A robot's turning axis is driven by a servo whose pinion, module 3 with 24 teeth and 40 mm wide, must turn a hollow reducer's input sleeve five times slower, at 216 mm between centres. The sleeve is 190.09 mm in diameter with a 16 mm wide key standing 4 mm proud; counted from the reducer's output face, the pinion spans 46 to 86 mm, and the greased chamber round both is 620 mm wide with its roof at 90 mm. Peak torque on the sleeve is 810 N m, in both directions, at up to 600 rpm; 20 a year.

Ratio and centre distance call for 120 teeth of module 3, a pitch circle of 360 mm. The face is 35 mm wide, so the 40 mm pinion overlaps it at both sides and small height errors cost no contact.

At the peak the teeth carry 810 / 0.18 = 4.5 kN. With a form factor of 0.45, the root stress is 4,500 / (35 × 3 × 0.45) = 95 MPa, modest for tempered 42CrMo4. The teeth are hobbed in steel that is already hardened and tempered, then nitrided, so no quench follows to warp so wide a ring.

The bore is 190.00 mm, which gives 0.09 mm of interference. Heated to 200 °C it opens by about 0.4 mm and drops over the sleeve. The sleeve has no shoulder to stop it, so the gear lands on three 40 mm blocks, set on the reducer's spigot, which stands 8 mm above the output face. They hold it at 48 to 83 mm, within the pinion's width, and come out once it has cooled and grips. A 16 mm keyway backs up the fit. The gear is a plain flat ring with no hub.

CAD program (CadQuery, mm):

```python
"""J1 gear. Z = 0 is its lower face, which sits 48 mm above the reducer's output face."""

from math import acos, cos, degrees, pi, radians, sin, tan
import cadquery as cq

MODULE = 3
J1_TEETH = 120
BACKLASH = 0.2
WHEEL_W = 35
SLEEVE_D = 190
KEY_WIDTH, KEY_HEIGHT, KEY_DEPTH = 16, 10, 6  # DIN 6885 A
LEAD = 0.8


def polar(r, angle):
    return r * cos(radians(angle)), r * sin(radians(angle))


def involute(r):
    return tan(acos(base / r)) - acos(base / r)


def half_gap(r):
    return degrees((pi * MODULE / 2 + BACKLASH) / (2 * pitch_r) + involute(r) - involute(pitch_r))


blank = (
    cq.Workplane("XY")
    .circle(MODULE * (J1_TEETH + 2) / 2)
    .circle(SLEEVE_D / 2)
    .extrude(WHEEL_W)
    .faces("|Z")
    .edges()
    .chamfer(LEAD)
)

keyway_top = SLEEVE_D / 2 - KEY_DEPTH + KEY_HEIGHT + 0.3
keyway = cq.Workplane("XY").box(keyway_top, KEY_WIDTH, WHEEL_W, centered=(False, True, False))

# The gaps of 20 degree involute teeth. A tooth points along +X.
pitch_r = MODULE * J1_TEETH / 2
base, root, tip = pitch_r * cos(radians(20)), pitch_r - 1.25 * MODULE, pitch_r + 1.1 * MODULE
middle = (root + tip) / 2
gap = (
    cq.Workplane("XY")
    .moveTo(*polar(root, -half_gap(root)))
    .threePointArc(polar(middle, -half_gap(middle)), polar(tip, -half_gap(tip)))
    .lineTo(tip + MODULE, 0)
    .lineTo(*polar(tip, half_gap(tip)))
    .threePointArc(polar(middle, half_gap(middle)), polar(root, half_gap(root)))
    .close()
    .extrude(WHEEL_W)
)
gaps = (
    cq.Workplane("XY")
    .polarArray(0, 180 / J1_TEETH, 360, J1_TEETH)
    .eachpoint(lambda loc: gap.val().moved(loc))
)

result = blank.cut(keyway).cut(gaps)
```
